Design the thumb piece for a small two-axis joystick on the back of a camera gimbal's grip. Heights are from the tip of the stick.

1. The stick is 2.5 mm across. It pivots 6 mm below its tip and swings 10 degrees every way.
2. The joystick's body is 12 x 12 mm, with its top level with the pivot.
3. The stick comes through a round opening of 15.4 mm in a panel that lies between 2.3 and 4.7 mm below the tip.
4. The piece is pushed on from outside after the panel is in place, and stays on.
5. It should hide the opening as far as the swing allows, and give a bare thumb grip in any direction.

We need 200,000 a year.

The swing sets the width. I give the cap a drum 11.2 mm across for the thumb and flare its foot to 13.6 mm to cover most of the opening. Tilted by 10 degrees, the foot's upper edge reaches 6.75 x cos 10 + 2.8 x sin 10 = 7.13 mm from the centre, against 7.7 for the panel. Its lower edge stays 0.8 mm above the joystick's body.

The cap is moulded in acetal. A central boss has a bore of 2.42 mm, 3 mm deep, which presses on the stick with 0.08 mm of interference. A ring-shaped hollow round the boss keeps boss and skirt near 1.2 mm thick, so the 1.5 mm top doesn't sink.

Twenty-five small tapered studs, 1.5 mm apart and 0.35 high, give the thumb the same hold in every direction and still leave the mould freely.

The model, in FreeCAD:

```python
"""Joystick cap. A drum with a flared foot and a studded top; z = 0 is the top of the stick."""

import math
import FreeCAD as App
import Part
from FreeCAD import Vector

CAP_PRESS = 0.08  # the bore is this much smaller than the stick


def half_section(*corners):
    """Corners (radius, z), ready to revolve about Z."""
    points = [Vector(r, 0, z) for r, z in corners]
    return Part.Face(Part.makePolygon(points + points[:1]))


STEM_D = 2.5  # of the joystick's stick
CAP_BORE = STEM_D - CAP_PRESS

cap = half_section((0, 0), (CAP_BORE / 2, 0), (CAP_BORE / 2, -3), (2.4, -3), (2.5, 0), (4.3, 0), (4.5, -2.3), (5.6, -4), (6.8, -4), (6.75, -3.2), (5.7, -1.8), (5.6, 1.5), (0, 1.5)).revolve(Vector(0, 0, 0), Vector(0, 0, 1), 360)
top_rim = [e for e in cap.Edges if isinstance(e.Curve, Part.Circle) and abs(e.Curve.Center.z - 1.5) < 1e-4]
cap = cap.makeFillet(0.8, top_rim)

studs = [(1.5 * i, 1.5 * j) for i in range(-3, 4) for j in range(-3, 4) if math.hypot(i, j) < 2.9]
cap = cap.multiFuse([Part.makeCone(1.1 / 2, 0.6 / 2, 0.45, Vector(x, y, 1.4)) for x, y in studs]).removeSplitter()

result = cap
Part.show(result)
```
